A drone's nose camera tilts between two side supports. This is the left one; it also covers the tilt gears. Origin: tilt axis at the camera's middle; x outward, y rearward, z up, in mm.

The camera's side is at x 12. Its trunnion is 5 in diameter to x 15.4, then a 3.5 pin runs to x 18.4 and must be carried here. A gear 14 across sits on the trunnion from x 13 to 15.3. It meshes with an equal gear centred at y 12.7, z 2.7, which belongs to a servo in the bracket behind.

The bracket offers a flat side at x 15.6, with 1.1 pilot holes at y 21.7, z -1.3 and 7.1. Behind y 8.4 a belly cover leaves room out to x 18.0. The nose's floor is at z 10.2.

The servo gives 7 N mm at most, so about 1.1 N at the teeth. The camera weighs 4 g. Dust and grass are likely. 100,000 a year.

Three jobs meet in one small moulding: a bearing, a gear cover and a bracket arm. The forces are about 1 N, so black ABS can carry the pin directly in a plain bore, without a bush.

The bore is 3.6 mm for the 3.5 mm pin and sits in a boss that reaches inward to x 15.5. That leaves 0.1 mm to the trunnion's shoulder, which limits the camera's end float.

Round it, a drum 17 mm in diameter with 1.1 mm walls clears the gear by about 0.4 mm. The drum's rear wall is open where the servo's gear reaches in. Outward it steps down to a small cap, which gives the bore its depth. The 1.1 mm wall closes its front. A slot there from x 14.2 to 17, 3.4 mm high, would bare 1.1 mm of the gear's 2.3 mm width, so dust and grass could get into the teeth, and it would do no job.

A flat tail 2.3 mm thick runs back to the bracket. It lies at x 15.6 to 17.9, outside the gears and inside the belly cover. Its two 1.4 mm screws are sunk, so their heads bear on 1.1 mm of plastic.

The part in build123d (millimetres):

```python
"""Left cheek."""

import math
from functools import cache
from build123d import *

WALL = 1.2
THIN = 1.1
DRAFT, RIB_DRAFT = 1, 0.6
GAP = 0.1
SMALL_CLEAR = 1.6
SMALL_WELL = 3.0
TRUNNION_END = 15.4
JOURNAL_PIN = 3.5
JOURNAL_PLAY = 0.1
DAMPER_SEAT = (5.26, 1.3)
CHEEK_D, CHEEK_X, CHEEK_STEP, CHEEK_CAP = 17, (12.6, 18.3), (14, 19.4), (10.5, 20.8)
CHEEK_ARM = (8.2, -4.6, 9.9)  # y of its end, underside, top
CHEEK_TAIL = (15.6, 17.9, 24.4)  # x from, x to, y of its end
CHEEK_SEAT, CHEEK_SCREWS = 16.7, [(21.7, -1.3), (21.7, 7.1)]  # x under the heads; y and z


def tan(degrees):
    return math.tan(math.radians(degrees))


def rect(x0, x1, y0, y1, r=0):
    return [(x0, y0, r), (x1, y0, r), (x1, y1, r), (x0, y1, r)]


def sketch(corners, z=0, inset=0):
    """A face through corners (x, y, radius) at height z, drawn in by inset all round."""
    points = [Vector(c[0], c[1], z) for c in corners]
    radii = [c[2] if len(c) > 2 else 0 for c in corners]
    if sum(a.X * b.Y - b.X * a.Y for a, b in zip(points, points[1:] + points[:1])) < 0:
        points, radii = points[::-1], radii[::-1]
    edges, ends = [], []
    for k, (point, radius) in enumerate(zip(points, radii)):
        come, go = (point - points[k - 1]).normalized(), (points[(k + 1) % len(points)] - point).normalized()
        turn = math.atan2(come.cross(go).Z, come.dot(go))
        inward = Vector(-come.Y - go.Y, come.X + go.X).normalized()
        point += inward * (inset / math.cos(turn / 2))
        if radius:
            radius = max(radius - math.copysign(1, turn) * inset, 0.4)
            leg, sag = radius * abs(math.tan(turn / 2)), radius * (1 / math.cos(turn / 2) - 1)
            ends.append((point - come * leg, point + go * leg))
            edges.append(Edge.make_three_point_arc(ends[-1][0], point + inward * math.copysign(sag, turn), ends[-1][1]))
        else:
            ends.append((point, point))
    edges += [Edge.make_line(a[1], b[0]) for a, b in zip(ends, ends[1:] + ends[:1])]
    return Face(Wire(edges))


def pad(corners, z0, z1, taper=DRAFT, inset=0, on=Plane.XY):
    """An extrusion that has its outline at z0 and narrows toward z1."""
    way = math.copysign(1, z1 - z0)
    with BuildPart() as block:
        extrude(sketch(corners, z0, inset), abs(z1 - z0), dir=(0, 0, way))
        if taper:
            draft([f for f in block.faces() if abs(f.normal_at().Z) < 0.5], Plane((0, 0, z0), z_dir=(0, 0, way)), taper)
    return block.part.solid().moved(on.location)


def pin(x, y, d, z0, z1, taper=RIB_DRAFT, on=Plane.XY):
    """A round boss or core pin that has its diameter at z0 and narrows toward z1."""
    foot, high = Plane((x, y, z0), x_dir=(0.6, 0.8, 0), z_dir=(0, 0, z1 - z0)), abs(z1 - z0)
    return (Solid.make_cone(d / 2, d / 2 - high * tan(taper), high, foot) if taper else Solid.make_cylinder(d / 2, high, foot)).moved(on.location)


def cheek_mouth():
    """Where the servo's wheel reaches into a cheek."""
    end, low, high = CHEEK_ARM
    return pad(rect(end - 2.6, end + 1, low + WALL, high - WALL), CHEEK_X[0], CHEEK_TAIL[0], on=Plane.YZ)


@cache
def make_left_cheek():
    (inner, outer), (end, low, high), (tail_in, tail_out, tail_end) = CHEEK_X, CHEEK_ARM, CHEEK_TAIL
    arm = [(0, low), (end, low), (end, high), (end - 3, high), (0, CHEEK_D / 2 - 1.5)]
    with BuildPart() as cheek:
        with BuildSketch(Plane.XZ):
            add(sketch([(0, inner), (CHEEK_D / 2, inner), (CHEEK_D / 2 - 0.1, outer, 0.9), (CHEEK_STEP[0] / 2, outer),
                        (CHEEK_STEP[0] / 2 - 0.1, CHEEK_STEP[1], 0.7), (CHEEK_CAP[0] / 2, CHEEK_STEP[1]),
                        (CHEEK_CAP[0] / 2 - 0.1, CHEEK_CAP[1], 0.5), (0, CHEEK_CAP[1])]))
        add(Plane.YZ * revolve(axis=Axis.Z, mode=Mode.PRIVATE))
        add(pad(arm, inner, outer - 0.1, on=Plane.YZ))
        # room for the wheels, the trunnion's bearing, and the tail that is screwed to the bracket
        add([pin(0, 0, CHEEK_D - 2 * THIN, inner, outer - THIN, DRAFT, Plane.YZ),
             pin(0, 0, CHEEK_STEP[0] - 2 * THIN, inner, CHEEK_STEP[1] - THIN, DRAFT, Plane.YZ),
             pad(arm, inner, outer - THIN - 0.1, inset=WALL, on=Plane.YZ), cheek_mouth()], mode=Mode.SUBTRACT)
        add([pad(rect(end - 0.5, tail_end, low + 0.6, high - 0.1), tail_in, tail_out, on=Plane.YZ),
             pin(0, 0, DAMPER_SEAT[0] + 2.1, CHEEK_STEP[1] - 0.5, TRUNNION_END + GAP, on=Plane.YZ)])
        add([pin(0, 0, JOURNAL_PIN + JOURNAL_PLAY, TRUNNION_END, CHEEK_CAP[1] - WALL, 0.1, Plane.YZ),
             pin(0, 0, JOURNAL_PIN + 0.9, TRUNNION_END, TRUNNION_END + 1, 45, Plane.YZ),
             *(pin(*screw, d, x, tail_out + 1, 0, Plane.YZ) for screw in CHEEK_SCREWS for d, x in ((SMALL_CLEAR, inner), (SMALL_WELL, CHEEK_SEAT)))], mode=Mode.SUBTRACT)
    return cheek.part


result = make_left_cheek()
```
